The front hoop of a barrow folds back through 90 degrees on two of these hinge pieces, each mounted on a 22 mm square steel bar. Take the hinge axis as datum: an M8 bolt crosses the bar at mid-height, and the bar runs on 81 mm ahead of it. The hoop's foot, a 22 mm square tube, is welded on with its centre 66 mm ahead of the axis, above the bar. The piece must stop the hoop both upright and folded. A 300 N forward push on the hoop gives 45 N m at each hinge. Barrows work in the wet; 16,000 pieces a year.

A channel over the bar gives the hinge two cheeks and makes its web the upright stop. The forward push presses the web onto the bar, with 45 N m / 81 mm = 0.56 kN at the front end.

The web is cut away until 11 mm ahead of the axis. The bar's top is 11 mm above the axis, so after 90 degrees the web's cut edge lands on it and stops the folded hoop.

At 16,000 a year a progressive die pays. The strip is 1.9 mm S235, with a 2.3 mm inside radius because the bends run along the grain. The channel is 92 mm long and 22.8 mm wide inside; about half of the 0.8 mm play is left after coating. The cheeks end level with the bar's underside. A 6 mm hole under the hoop's foot vents it during welding.

The part in CadQuery (millimetres):

```python
"""Hoop shoe, drawn upside down: x runs forward from its rear end, and the hinge axis is at x = 11, z = 12.9."""

import cadquery as cq

TUBE = 22
BOLT_HOLE = 8.5
SHEET, SHEET_R = 1.9, 2.3  # the bends run along the strip's grain
BRACKET_PLAY = 0.8  # half of it is left after coating; the bolt's nut draws the cheeks onto the tube's edge-on walls
BRACKET_CORNER = 3
PILOT = 6  # pilot and drain hole
SHOE_LENGTH = 92
SHOE_EAR = 11  # behind the bolt
SHOE_WEB = 11
HOOP_BOLT_X, HOOP_X = 84, 150
HOOP_SHOE = dict(tube=TUBE, height=SHEET + TUBE, length=SHOE_LENGTH, hole=(SHOE_EAR, SHEET + TUBE / 2), pilot=SHOE_EAR + HOOP_X - HOOP_BOLT_X)


def channel(tube, height, length, hole, pilot):
    """A U of sheet that takes the tube: along x from 0, its back on z = 0, with a bolt hole through both cheeks."""
    inside = tube + BRACKET_PLAY
    outside = inside + 2 * SHEET
    cavity = (
        cq.Workplane("XY", origin=(0, 0, SHEET))
        .box(length, inside, height, centered=(False, True, False))
        .edges("|X and <Z")
        .fillet(SHEET_R)
    )
    bolt = cq.Workplane("XZ").center(*hole).circle(BOLT_HOLE / 2).extrude(outside, both=True)
    drain = cq.Workplane("XY").center(pilot, 0).circle(PILOT / 2).extrude(height, both=True)
    return (
        cq.Workplane("XY")
        .box(length, outside, height, centered=(False, True, False))
        .edges("|X and <Z")
        .fillet(SHEET_R + SHEET)
        .cut(cavity)
        .edges("|Y and >Z")
        .fillet(BRACKET_CORNER)
        .cut(bolt)
        .cut(drain)
    )


shoe = channel(**HOOP_SHOE).cut(
    cq.Workplane("XY").box(SHOE_EAR + SHOE_WEB, 2 * TUBE, SHEET + SHEET_R, centered=(False, True, False))
)

result = shoe
```
